Three identical feet carry a 3.35 kg drone when it lands at 0.5 m/s. Each is bonded under the hub plate, whose underside is 75 mm above the ground, and also supports the arm above, which lies 1 mm higher beyond the plate's edge. From a datum on the arm's centreline, the plate ends 43 mm inboard at two places and 30 mm at the third. An arm screw 49 or 41 mm inboard must stay within reach of a key. At the third place a 6 mm driver must also pass upward at 54.5 mm inboard, 19 mm to the left and 13 mm to the right, and at 52.5 mm inboard, 40 mm to the right, looking outward with the craft upside down. The battery support hangs 27 mm above the ground and must keep 20 mm. Yearly need: 300.

The foot has to be soft, but may give no more than 7 mm. I rout it from closed-cell EVA foam of 150 kg/m³, with a modulus of about 0.7 MPa. A solid block of this outline would be about 54 N/mm, so I hollow it from below to 8 mm walls under a 10 mm roof. With its whole top held, that would give about 19 N/mm: an even landing would put 85 N on each foot and squeeze it about 4.5 mm. But the plate covers only the inboard part, and the rib bears mostly over the hollow. The walls under the plate alone give about 9 N/mm at two feet and 12 N/mm at the third, so the squeeze may reach 6.5 mm. With all of them pressed, the walls should fold near 90 N, which is at 4.7 mm. As drawn they may therefore fold in an ordinary landing, and the 7 mm is not assured. Before the foot is made, the walls must grow from 8 to 10 mm, which should fold only beyond 7 mm. A drop test on the real plate and arm must confirm this.

The plan is a blunt triangle, 76 mm long and about 100 mm wide inboard, for a broad bond to the plate. A 1 mm raised rib beyond the plate's edge bears on the arm. One 20 × 11 mm slot reaches the arm screw in either position.

All three feet get the 6.5 mm driver holes, so one part fits everywhere. The outermost hole cuts into a side wall and leaves about 4 mm there.

CAD program (build123d, mm):

```python
"""Landing pad. Closed-cell EVA, 150 kg/m3, modulus 0.7 MPa: about 19 N/mm a pad if its whole top is held, until its walls fold at about 90 N; less where the plate leaves the top free. All three are cut alike."""

from build123d import *

BOTTOM_T = 1
PAD_H = 75  # leaves 27 mm of stroke under the battery holder
PAD_CORNERS = [(13, 0, 32), (-42, 55, 18), (-76, 34, 10)]
PAD_AT = {1: 160, 3: 181, 5: 160}  # arm: its pad's nose
PAD_TOP_R, PAD_FOOT_R = 2, 3
PAD_RIB_AT, PAD_RIB_L, PAD_RIB_W = -15, 22, 16  # bears on the arm
PAD_SLOT_AT, PAD_SLOT_L, PAD_SLOT_W = -45, 20, 11  # lets a key through to the arm's screw
PAD_WALL, PAD_POCKET_R, PAD_POCKET_H = 8, 11, PAD_H - 10  # hollow from below
CASE_AT = (-3, -110.5)
DRIVER_HOLE = 6.5
CUBE_HOLES = 32  # the square of the autopilot's four M2.5 screws, which the driver turns; an estimate: confirm it on the autopilot's drawing
CUBE_SCREW_AT = [(x * CUBE_HOLES / 2, y * CUBE_HOLES / 2) for x in (-1, 1) for y in (-1, 1)]
END_SCREW_AT = [(43, -18), (43, 18)]


def rounded(corners):
    """An outline through corners (x, y, radius)."""
    with BuildSketch() as outline:
        turning = sum(a[0] * b[1] - a[1] * b[0] for a, b in zip(corners, corners[1:] + corners[:1]))
        Polygon(*[c[:2] for c in (corners if turning > 0 else corners[::-1])], align=None)
        for x, y, radius in corners:
            fillet(outline.vertices().sort_by_distance((x, y, 0))[0], radius)
    return outline.sketch


DRIVER_HOLE_AT = [(CASE_AT[0] + x, CASE_AT[1] + y) for x, y in CUBE_SCREW_AT + END_SCREW_AT]
PAD_DRIVER_AT = [(-y - PAD_AT[3], x) for x, y in DRIVER_HOLE_AT if y < CASE_AT[1]]  # the rear three, as the tail pad sees them


def pad_outline():
    return rounded(PAD_CORNERS + [(x, -y, r) for x, y, r in PAD_CORNERS[:0:-1]])


def pad_pocket():
    with BuildSketch() as pocket:
        Polygon(*[c[:2] for c in PAD_CORNERS], *[(x, -y) for x, y, _ in PAD_CORNERS[:0:-1]], align=None)
        offset(amount=-PAD_WALL, kind=Kind.INTERSECTION)
        fillet(pocket.vertices().sort_by(Axis.X)[-1], PAD_CORNERS[0][2] - PAD_WALL)
        fillet(pocket.vertices().sort_by(Axis.X)[:4], PAD_POCKET_R)
    return pocket.sketch


with BuildPart() as pad:
    extrude(pad_outline(), PAD_H)
    fillet(pad.edges().group_by(Axis.Z)[-1], PAD_TOP_R)
    fillet(pad.edges().group_by(Axis.Z)[0], PAD_FOOT_R)
    with BuildSketch(Plane.XY.offset(PAD_H)):
        with Locations((PAD_RIB_AT, 0)):
            SlotOverall(PAD_RIB_L, PAD_RIB_W)
    extrude(amount=BOTTOM_T)
    with BuildSketch(Plane.XY.offset(PAD_H)):
        with Locations((PAD_SLOT_AT, 0)):
            SlotOverall(PAD_SLOT_L, PAD_SLOT_W)
        with Locations(*PAD_DRIVER_AT):
            Circle(DRIVER_HOLE / 2)
    extrude(amount=-PAD_H, mode=Mode.SUBTRACT)
    extrude(pad_pocket(), PAD_POCKET_H, mode=Mode.SUBTRACT)

result = pad.part
```
